We need a steel flag that tells an upward-facing proximity switch that a robot carriage is near the end of its track. Two per robot, one at each end, 300 a year, same part.

Datum: two M3 threads, 7 mm apart on a level line, in the vertical end face of the carriage's plate.
- The switch's face lies 25 mm below the threads. It senses steel up to 4 mm away; aim for 2 mm, adjustable.
- Left end: with the carriage at its stop, the switch's centre is 17 mm ahead of the end face. It must trip 50 mm earlier and stay tripped.
- Right end: the flag is turned round and reaches back under the plate, whose underside is 7 mm below the threads. At the stop, the switch's far end is 54 mm behind the end face.

The carriage moves at 1.2 m/s and may brake at 26 m/s². Hands will bump it.

Reach comes first. At the left end the flag must cover 17 + 50 = 67 mm, so it is 68 mm long. Turned round at the right end, its root is 3 mm outside the face and it still reaches 65 mm back, past the switch's far end at 54.

It is an L of 3 mm S235, 17 mm wide, laser-cut, bent once and zinc-plated. The switch needs steel to see. The lower leg's underside is 23 mm below the screws, which gives the 2 mm gap, and its top passes 13 mm under the plate. A bump of 10 N at the tip bends the lower leg by 10 x 68³ / (3 x 210,000 x 38) = 0.13 mm, and the upright leg's give about doubles that.

The screw holes are upright slots with 3 mm of run, so the gap can be set by 1.5 mm either way.

CAD program (build123d, mm):

```python
"""Switch flag."""

from build123d import *

CLEARANCE = {2.5: 2.9, 3: 3.4, 4: 4.5, 5: 5.5, 6: 6.6}
BEND_R = 2
SWITCH_PLATE_T = 3
HOME_SWITCH, SENSING_GAP = (52, 9), 2  # the switches sense steel up to 4
FLAG_W = 17
FLAG_SCREWS = (-3.5, 3.5)
FLAG_REACH = 68
GUIDE_H = 28
PLATE_T = 12
BASE_MID = GUIDE_H + PLATE_T / 2
FLAG_DROP = BASE_MID - HOME_SWITCH[1] - SENSING_GAP


def about(width, middle=0):
    return middle - width / 2, middle + width / 2


def front_plane(y=0):
    """Sketches in x and z, which are extruded toward the front."""
    return Plane.XZ.offset(-y)


def folded(plane, points, thickness, span, radius=BEND_R):
    """A bent strip: the points follow the middle of the sheet, the span lies along the plane's normal."""
    with BuildSketch(plane.offset(span[0])) as section:
        with BuildLine():
            FilletPolyline(*points, radius=radius + thickness / 2)
        trace(line_width=thickness)
    extrude(section.sketch, span[1] - span[0], dir=plane.z_dir)


reach = FLAG_REACH

half = SWITCH_PLATE_T / 2
with BuildPart() as flag:
    folded(front_plane(), [(half, 6.5), (half, half - FLAG_DROP), (reach, half - FLAG_DROP)], SWITCH_PLATE_T, about(FLAG_W), 3)
    with BuildSketch(Plane.YZ):
        with Locations(*[(y, 0) for y in FLAG_SCREWS]):
            SlotCenterToCenter(3, CLEARANCE[3], rotation=90)
    extrude(amount=SWITCH_PLATE_T, mode=Mode.SUBTRACT)

result = flag.part
```
